Below the seat of a dining chair, a cross piece holds the two front legs at their spacing while the chair is dragged about.

- The legs' inner faces are parallel and 368 mm apart.
- Each has a round-ended mortise 41 mm tall, 10 mm wide and 21 mm deep, centred 238 mm above the floor and 17 mm behind the leg's front.
- The legs are 34 mm deep, front to back, and the piece should not stand proud of them.
- No test load is assigned to it, but its joints must resist the legs racking sideways.
- It is in plain view from the front, and should look cut by hand.
- Heated rooms.
- 300 are needed each year.

Racking tries to turn each leg on the end of this piece, so a tall board resists it better than a round rung. I use cherry 55 mm tall and 18 mm thick, sawn to 368 mm between the shoulders.

Each end has a tenon 40.8 mm high, 9.8 thick and 20 long. That leaves 0.2 mm in width and height for glue, and 1 mm at the bottom of the mortise. A 1 mm chamfer on the tip helps it to enter. Shoulders of 7 mm above and below, and 4 mm front and back, cover the mortise and press on the leg when it tries to tilt.

At 18 mm the board stays 8 mm inside the leg's front and back faces. Its long edges are eased to 3 mm. Six slanting drawknife marks, 0.8 mm deep, roughen the front, and nicks break up both front edges and the upper back one.

The part in OpenSCAD (millimetres):

```openscad
// Front stretcher. The origin is its middle, 238 mm above the floor and 17 mm behind the legs' fronts; Z is up and -Y faces the front.

$fn = 96;

WIDTH = 432;
LEG_W = 32;
EDGE_R = 3; // eased edges
STRETCHER_T = 18;
FRONT_STRETCHER_H = 55;
TENON_T = 10;
TENON_L = 20;
SHOULDER = 7;
GLUE_PLAY = 0.2;
LEAD_IN = 1;
MARK_R = 8;
MARK_RAMP = 1.2;
MARK_RUN = 90;
MARK_REACH = 60;
MARK_DEPTH = 0.8; // in a face
NICK_DEPTH = 2.6; // across a corner
STRETCHER_MARKS = [[-158, 25], [-108, 10], [-48, 30], [20, 12], [96, 5], [132, 5]];
STRETCHER_NICKS = [-110, -20, 45, 115];
STRETCHER_BACK_NICKS = [-135, -60, 20, 130];
FRONT_L = WIDTH - 2 * LEG_W;
HANDS = [-1, 1]; // left, right
EPS = 0.01;

module cross_ends(length) {
    for (hand = HANDS)
        translate([hand * length / 2, 0, 0])
            rotate([0, hand * 90, 0])
                children();
}

module tenon(height, length = TENON_L) {
    slot_l = height - 2 * SHOULDER - GLUE_PLAY;
    slot_t = TENON_T - GLUE_PLAY;
    hull()
        for (side = [-1, 1])
            translate([side * (slot_l - slot_t) / 2, 0, 0]) {
                translate([0, 0, -EPS])
                    cylinder(d = slot_t, h = length - LEAD_IN + EPS);
                cylinder(d = slot_t - 2 * LEAD_IN, h = length);
            }
}

module marks(rows, depth = MARK_DEPTH) {
    for (row = rows)
        translate([row[0], 0, MARK_R - depth])
            rotate([0, -MARK_RAMP, row[1]])
                drawknife();
}

module board_marks(rows, thickness, middle = 0) {
    translate([0, -thickness / 2, middle])
        rotate([90, 0, 0])
            marks(rows);
}

// Along one edge of a board that lies across the chair.
// On a lower edge the places and the strokes run towards -X.
module edge_nicks(y, z, places) {
    translate([0, y, z])
        rotate([-45 * sign(y), z < 0 ? 180 : 0, 0])
            marks([for (x = places) [x, 0]], NICK_DEPTH);
}

module stretcher_nicks() {
    for (k = [-1, 1])
        edge_nicks(-STRETCHER_T / 2, k * FRONT_STRETCHER_H / 2, STRETCHER_NICKS);
    edge_nicks(STRETCHER_T / 2, FRONT_STRETCHER_H / 2, STRETCHER_BACK_NICKS);
}

module drawknife() {
    rotate([90, 0, 0])
        linear_extrude(height = 2 * MARK_REACH, center = true)
            hull() {
                circle(r = MARK_R);
                translate([MARK_RUN, 0]) circle(r = MARK_R);
            }
}

module cross_bar(length, thickness, height) {
    rotate([90, 0, 90])
        linear_extrude(height = length, center = true)
            offset(r = EDGE_R)
                square([thickness - 2 * EDGE_R, height - 2 * EDGE_R], center = true);
}

module stretcher() {
    difference() {
        cross_bar(FRONT_L, STRETCHER_T, FRONT_STRETCHER_H);
        board_marks(STRETCHER_MARKS, STRETCHER_T);
        stretcher_nicks();
    }
    cross_ends(FRONT_L) tenon(FRONT_STRETCHER_H);
}

stretcher();
```
